Left of two doors on an outdoor electrical cabinet, 400 a year. It closes first, and the right door then traps it. There is no door gasket.

Datum: cabinet's middle (x, left negative), doors' outer face (depth), doors' lower edge (height).

- Three hinge leaves, 64 mm high, centred at heights 131, 446 and 761. Their outward faces are at x −458.25, depth 4 to 24; the pivot is at x −461, depth 24.
- Right door: edge at x 2.5; its edge return ends 14.8 deep, from height 29 up.
- Latch tongue on the right door: 20 wide at height 446, front face 18 deep, flat from x 10 rightward. It can pull forward with 200 N.
- Header: gutter underside at 877, gutter lip top at 887, stop face 20.5 deep. Roof skirt ends at 895 in front. At the sides, from depth 23 back, it runs lower and slopes in from x −464.5 at height 894 to x −459.5 at 885; the door swings back beside it, to 181°.
- Threshold: touches the door at depth 2, height 6 to 8, but only within 170 of the middle. Behind it stands the sill, front face 20.5 deep, up to height 41.
- The door mustn't bind at its hinges, and no 2.5 mm probe may pass the seam's foot.

The door is a pan of 2 mm galvanised DX51D, laser cut and folded, 892 mm high.

Its meeting edge is a step. A flange 15.4 to 17.4 mm deep reaches to x 19, behind the right door, with 0.6 mm of play to that door's return in front and to the tongue behind. The tongue's 200 N at the flange's tip, 21 mm out and spread over about 60 mm, gives roughly 100 MPa. The flange stops at height 875.5, so it passes under the header, which also keeps the shut door from being lifted off.

Below the flange the flat face runs on to x 0.5, leaving a 2 mm gap that shuts out a probe there. This foot ends at height 8 and the whole step starts at 10, which leaves only 2 mm above the threshold. With the foot up to 27 and the flange from 29, a 2.5 mm probe that slants down 3° would pass over the one and under the other, as far as the sill. The right door's edge return must start at 10 too, which is asked of that door's designer: left at 29, it would open a 2.5 mm way behind that door, slanting past the flange's tip.

The hinge-side return is 19 mm deep and laps the hinge leaves for two spot welds each. The top return sheds water into the gutter. Only a 40 mm land on it reaches the stop face, far from the hinges, so the door can't bind there.

The part in CadQuery (millimetres):

```python
"""Left door."""

import cadquery as cq

BODY_T = 2.5  # 12 gauge in the nearest stock sheet
DOOR_T = 2  # 14 gauge
DOOR_R = 2 * DOOR_T
WIDTH = 914
WALL = WIDTH / 2
STRIKE = 23  # plane of the cabinet's front flanges, behind which the latch's rods catch
HEADER_LIP = 877
TOP_LAND_W = 40
SPOT_D = 6
SPOT_DEEP = 0.25
HINGE_SPOT_Y, HINGE_SPOT_PITCH = 13, 52  # on the doors' returns, two to a leaf
DOOR_H, DOOR_RETURN, DOOR_GAP = 892, 19, 5
MID = DOOR_H / 2
MEET_FROM, MEET_TO, MEET_NOTCH = 10, 877, 2  # the returns at the meeting edges, from 2 above the threshold to keep out a 2.5 probe
MEET_CLEAR = 1.5  # behind their first bend they pass under the header
FOOT_GAP = 2  # below the returns the left door's face runs on, and leaves this gap to the right door's
STEP_REACH = 19  # the left door's flange behind the right door
LEAF_T = 1.5
HINGE_PITCH = 315
PIN_D = 5
SOCKET_BORE = 5.5
HINGE_X = WALL + LEAF_T + PIN_D / 2
HINGE_Z = [MID + k * HINGE_PITCH for k in (-1, 0, 1)]
DOOR_EDGE = HINGE_X - SOCKET_BORE / 2 + DOOR_T
HANDLE_X = 63
LATCH_PLAY = 0.6
M8_WASHER = 1.6
ROD_FACE = STRIKE + LATCH_PLAY
CAM_T = 4
CAM_BACK = ROD_FACE - M8_WASHER
CAM_FACE = CAM_BACK - CAM_T


def block(x, y, z):
    """A box between two limits on each axis."""
    size = [high - low for low, high in (x, y, z)]
    return cq.Workplane("XY").box(*size, centered=False).translate((x[0], y[0], z[0]))


inner = DOOR_GAP / 2
step = CAM_FACE - LATCH_PLAY - DOOR_T

# face and hinge return
door = (
    cq.Workplane("XY")
    .moveTo(inner, 0)
    .lineTo(DOOR_EDGE - DOOR_R, 0)
    .tangentArcPoint((DOOR_R, DOOR_R))
    .lineTo(DOOR_EDGE, DOOR_RETURN)
    .lineTo(DOOR_EDGE - DOOR_T, DOOR_RETURN)
    .lineTo(DOOR_EDGE - DOOR_T, DOOR_R)
    .tangentArcPoint((-DOOR_T, -DOOR_T))
    .lineTo(inner, DOOR_T)
    .close()
    .extrude(DOOR_H - DOOR_R)  # the corner is left open, so that the return passes under the slope of the roof's side skirt as the door swings back
)
hinge_spots = (
    cq.Workplane("YZ", origin=(DOOR_EDGE, 0, 0))
    .pushPoints([(HINGE_SPOT_Y, z + k * HINGE_SPOT_PITCH / 2) for z in HINGE_Z for k in (-1, 1)])
    .circle(SPOT_D / 2)
    .extrude(-SPOT_DEEP)
)
door = door.cut(hinge_spots)

# top return
top = (
    cq.Workplane("YZ", origin=(inner, 0, 0))
    .moveTo(DOOR_RETURN, DOOR_H)
    .lineTo(DOOR_R, DOOR_H)
    .tangentArcPoint((-DOOR_R, -DOOR_R))
    .lineTo(0, MID)
    .lineTo(DOOR_T, MID)
    .lineTo(DOOR_T, DOOR_H - DOOR_R)
    .tangentArcPoint((DOOR_T, DOOR_T))
    .lineTo(DOOR_RETURN, DOOR_H - DOOR_T)
    .close()
    .extrude(DOOR_EDGE - DOOR_R - inner)
)
door = door.union(top)
door = door.union(
    block(
        (HANDLE_X - TOP_LAND_W / 2, HANDLE_X + TOP_LAND_W / 2),
        (DOOR_RETURN, STRIKE - BODY_T),
        (DOOR_H - DOOR_T, DOOR_H),
    )
)

# room for the meeting edge
door = door.cut(block((0, inner + MEET_NOTCH), (0, DOOR_RETURN), (MEET_TO, DOOR_H)))
door = door.cut(block((0, inner + DOOR_R), (0, DOOR_T), (MEET_FROM, MEET_TO)))
reliefs = (  # bend reliefs
    cq.Workplane("XZ")
    .pushPoints([(inner, MEET_FROM - DOOR_T / 2), (inner, MEET_TO + DOOR_T / 2)])
    .slot2D(2 * (DOOR_R + DOOR_T), DOOR_T)
    .extrude(-DOOR_T)
)
door = door.cut(reliefs)

# meeting edge, with the flange that reaches behind the right door
meeting_edge = (
    cq.Workplane("XY", origin=(0, 0, MEET_FROM))
    .moveTo(-STEP_REACH, step)
    .lineTo(inner - DOOR_T, step)
    .tangentArcPoint((DOOR_T, -DOOR_T))
    .lineTo(inner, DOOR_R)
    .tangentArcPoint((DOOR_R, -DOOR_R))
    .lineTo(HANDLE_X, 0)
    .lineTo(HANDLE_X, DOOR_T)
    .lineTo(inner + DOOR_R, DOOR_T)
    .tangentArcPoint((-DOOR_T, DOOR_T))
    .lineTo(inner + DOOR_T, step + DOOR_T - DOOR_R)
    .tangentArcPoint((-DOOR_R, DOOR_R))
    .lineTo(-STEP_REACH, step + DOOR_T)
    .close()
    .extrude(MEET_TO - MEET_FROM)
)
door = door.union(meeting_edge)
door = door.cut(block((-STEP_REACH, inner + DOOR_T), (DOOR_R, STRIKE), (HEADER_LIP - MEET_CLEAR, MEET_TO)))

# foot of the face
door = door.union(block((FOOT_GAP - DOOR_GAP / 2, DOOR_GAP / 2), (0, DOOR_T), (0, MEET_FROM - DOOR_T)))

result = door.mirror("YZ")
```
